Ten times a year we fit out a sealed raft control box, and want its electronics built up on the bench first. The box's flat floor is 230 × 1,392 mm; M8 bolts pass down through it at x = ±85, y = ±650 mm from its centre. Units with M4 feet sit at (x, y), foot spacing across in brackets: chargers (0, -565) and (0, -395) [198]; converters (±55, -265) [86]; contactor and precharge (±55, -170) [82]; distributor (0, -20) [182]; breakers (0, 165) [102]; computer (0, 560) [162]; modem (0, 648) [102]. A board on M3 spacers needs x = ±64 at y = 266 and 454, and x = 0, ±64 at 324 and 414. The chargers, each 186 × 130 mm, shed 135 W together, through a 1 mm heat pad, to cooling fins under the floor at x = ±55. The units weigh 8 kg.

This plate is a heat spreader as much as a carrier. The chargers warm their whole footprint, but the fins take heat away along two lines, so it must travel up to 55 mm sideways. In 6 mm aluminium that costs about 5 K; half the thickness would double it. I use 5052 sheet, left bare so that no coating lies between the units and the metal.

At 224 × 1,360 mm, the plate keeps 3 mm clear of the floor's edge on each side and 16 mm at each end, so it lies flat on its heat pad.

It is laser-cut with four 9 mm holes for the M8 bolts. The 20 M4 and 10 M3 holes are tapped straight into the plate, which is thick enough to hold them. No nuts are needed underneath, where they would lift it off the pad. With its units and board screwed on, it drops into the box as one piece.

The part in CadQuery (millimetres):

```python
"""Chassis plate."""

import cadquery as cq

BOTH = (-1, 1)
BAY_SCREW_AT = 85
CLEAR = {3: 3.4, 4: 4.5, 5: 5.5, 6: 6.6, 8: 9, 10: 11, 12: 13.5, 16: 17.5}  # ISO 273 medium
BOX_BEARER_AT = 650
CHASSIS_L = 1360
CHASSIS_W = 224
CHASSIS_T = 6
BOX_MOUNTS = [(x * BAY_SCREW_AT, y * BOX_BEARER_AT) for x in BOTH for y in BOTH]
UNIT_FOOT = 12
# a cased unit: its place on the chassis (x, y) and its sizes (wide, long, high)
UNITS = {
    "Charger-1": (0, -565, 186, 130, 70), "Charger-2": (0, -395, 186, 130, 70),
    "Distributor-1": (0, -20, 170, 200, 80), "Contactor-1": (55, -170, 70, 70, 70), "Precharge-1": (-55, -170, 70, 70, 45),
    "Drive converter-1": (-55, -265, 74, 100, 45), "Logic converter-1": (55, -265, 74, 100, 32), "Breakers-1": (0, 165, 90, 130, 75),
    "Computer-1": (0, 560, 150, 105, 55), "Modem-1": (0, 648, 90, 55, 25)}
MAIN_BOARD_Y = 360
MAIN_BOARD_W = 140
MAIN_BOARD_L = 200
MAIN_BOARD_EDGE, MAIN_BOARD_ROWS = 6, (-36, 54)  # the inner screws stand between the plugs
MAIN_BOARD_SCREWS = [*[(x * (MAIN_BOARD_W / 2 - MAIN_BOARD_EDGE), y * (MAIN_BOARD_L / 2 - MAIN_BOARD_EDGE)) for x in BOTH for y in BOTH],
                     *[(x * (MAIN_BOARD_W / 2 - MAIN_BOARD_EDGE), y) for x in (-1, 0, 1) for y in MAIN_BOARD_ROWS]]


def unit_feet(wide):
    return [s * (wide + UNIT_FOOT) / 2 for s in BOTH]


UNIT_SCREWS = [(x + foot, y) for x, y, wide, long, high in UNITS.values() for foot in unit_feet(wide)]
SPACERS = [(x, MAIN_BOARD_Y + y) for x, y in MAIN_BOARD_SCREWS]

part = (
    cq.Workplane("XY")
    .rect(CHASSIS_W, CHASSIS_L)
    .extrude(CHASSIS_T)
    .edges("|Z")
    .fillet(6)
)
for d, spots in ((CLEAR[8], BOX_MOUNTS), (4, UNIT_SCREWS), (3, SPACERS)):
    part = part.faces(">Z").workplane(origin=(0, 0, CHASSIS_T)).pushPoints(spots).hole(d)

result = part
```
